Inside a steering servo, this small piece makes a position sensor follow the output gear through 180°, with no lost motion, although their axes may lie up to 0.2 mm apart. The sensor's 3 mm shaft has two flats 1.8 mm apart, and the gear offers a 9 × 9.4 mm pocket round it, with the flats parallel to the 9 mm side. Between the pocket's floor and a bearing there is 2.7 mm of height. It carries only the sensor's light friction, in grease, and must stay in the gear when that is handled upside down; 10,000 a year.

Any clearance here would show up as steering play, yet a rigid tight fit would load the sensor when the axes are off. So the coupler is a sprung frame that slides in two directions at right angles.

Two leaves, 7 mm long and 0.8 mm thick, grip the shaft's flats. Their slot is 1.72 mm wide, so each leaf bends 0.04 mm. As a beam held at both ends it presses with about 5 N: enough to take up play, and light enough to slide along the flats. Measured along the flats, four round pips on the cross bars span 9.08 mm in a 9 mm pocket. They hold the frame in the gear and let it slide 0.2 mm each way in the 9.4 mm length.

Acetal is springy and slides well on steel. The frame is 2 mm thick, which fits the height, and one mould forms it whole. Chamfers of 0.3 mm on the slot and pips lead both fits in.

The model, in CadQuery:

```python
"""Coupler. Sprung Oldham frame: the shaft's flats slide along x between its two leaves, and four pips on its cross bars slide along y in the output gear."""

import cadquery as cq

LEAD_IN = 0.3
KEY_L = 9
KEY_W = 9.4
COUPLER_T, LEAF_L, LEAF_T, PIP_R = 2, 7, 0.8, 0.6
COUPLER_GRIP, COUPLER_FLOAT = 0.04, 0.2  # a side
POT_FLATS = 1.8

slot, pip_x, pip_y = POT_FLATS - 2 * COUPLER_GRIP, KEY_L / 2 + COUPLER_GRIP - PIP_R, KEY_W / 2 - COUPLER_FLOAT - PIP_R

pips = (
    cq.Workplane("XY")
    .rarray(2 * pip_x, 2 * pip_y, 2, 2)
    .circle(PIP_R)
    .extrude(COUPLER_T)
    .faces("|Z")
    .edges()
    .chamfer(LEAD_IN)
)

bars = cq.Workplane("XY").rarray(LEAF_L + LEAF_T, 1, 2, 1).rect(LEAF_T, 2 * pip_y).extrude(COUPLER_T)
opening = cq.Workplane("XY").rect(LEAF_L, slot).extrude(COUPLER_T).edges("|Z").fillet(LEAD_IN)
frame = (
    cq.Workplane("XY")
    .rect(LEAF_L, slot + 2 * LEAF_T)
    .extrude(COUPLER_T)
    .union(bars)
    .edges("|Z")
    .edges(cq.selectors.BoxSelector((-LEAF_L, 1 - pip_y, -1), (LEAF_L, pip_y - 1, COUPLER_T + 1)))
    .fillet(LEAD_IN)
    .cut(opening)
)

coupler = (
    pips.union(frame)
    .faces("|Z")
    .edges(
        cq.selectors.BoxSelector(
            (-LEAF_L / 2 - 0.1, -slot / 2 - 0.1, -1),
            (LEAF_L / 2 + 0.1, slot / 2 + 0.1, COUPLER_T + 1),
        )
    )
    .chamfer(LEAD_IN)
)

result = coupler
```
